Each arm of a quadcopter is a carbon tube, 25 mm outside and 22 mm inside, that must not be drilled. A fitting in each end has to give it something positive to locate on.

- At the root, the fitting lies in a 25 mm clamp seat. Tapered pegs, 4 mm across, reach in 2.5 mm from above and below, 4 mm from the arm's end.
- At the tip, an M4 bolt crosses the tube's axis, also 4 mm from the end.
- Cables run through, and pass beside the bolt at the tip. A connector needing a 17 mm opening must pass before the bolt is fitted, at the root inside a rubber sleeve with a 1 mm wall.
- A hard landing on the motor pod's edge can twist the joint with 11 N m.
- Eight per aircraft, 80,000 a year; one design for both ends is preferred.

One part serves both ends if a single cross hole takes either the pegs or the bolt. It is 4.2 mm, drilled right through a flange 8 mm long, at 4 mm from the face.

The flange is 24.8 mm across, just under the tube, so the clamp grips the tube and not the plug. The connector and its sleeve ask for a 19 mm bore. That leaves a flange wall of 2.9 mm, so a peg 2.5 mm long doesn't reach the cables.

A spigot 12 mm long and 21.8 mm across goes into the tube with 0.1 mm of adhesive all round. Its area is π x 21.8 x 12 = 822 mm2, so 11 N m shears the bond at 11,000 / (10.9 x 822) = 1.2 MPa.

It is round but for one hole, so it is turned from 6061 bar, cross-drilled in a jig and anodised. The end edges are chamfered 0.4 mm.

The model, in FreeCAD:

```python
"""Root plug. One plug for both ends of a tube: its cross hole takes the clamp's pegs at the root, and the pod's bolt at the tip."""

import FreeCAD as App
import Part
from FreeCAD import Vector

BOND = 0.1
KEY_HOLE = 4.2
TUBE_D = 25
TUBE_WALL = 1.5
SPIGOT_D = TUBE_D - 2 * (TUBE_WALL + BOND)
PLUG_D, PLUG_FLANGE, PLUG_SPIGOT, PLUG_BORE, PLUG_EDGE = 24.8, 8, 12, 19, 0.4

length = PLUG_FLANGE + PLUG_SPIGOT
plug = Part.makeCylinder(PLUG_D / 2, PLUG_FLANGE)
plug = plug.fuse(Part.makeCylinder(SPIGOT_D / 2, length)).removeSplitter()
plug = plug.cut(Part.makeCylinder(PLUG_BORE / 2, length + 2, Vector(0, 0, -1)))
ends = [e for e in plug.Edges if min(abs(e.CenterOfMass.z), abs(e.CenterOfMass.z - length)) < 1e-4]
plug = plug.makeChamfer(PLUG_EDGE, ends)
plug = plug.cut(Part.makeCylinder(KEY_HOLE / 2, PLUG_D + 2, Vector(-PLUG_D / 2 - 1, 0, PLUG_FLANGE / 2), Vector(1, 0, 0)))

result = plug
Part.show(result)
```
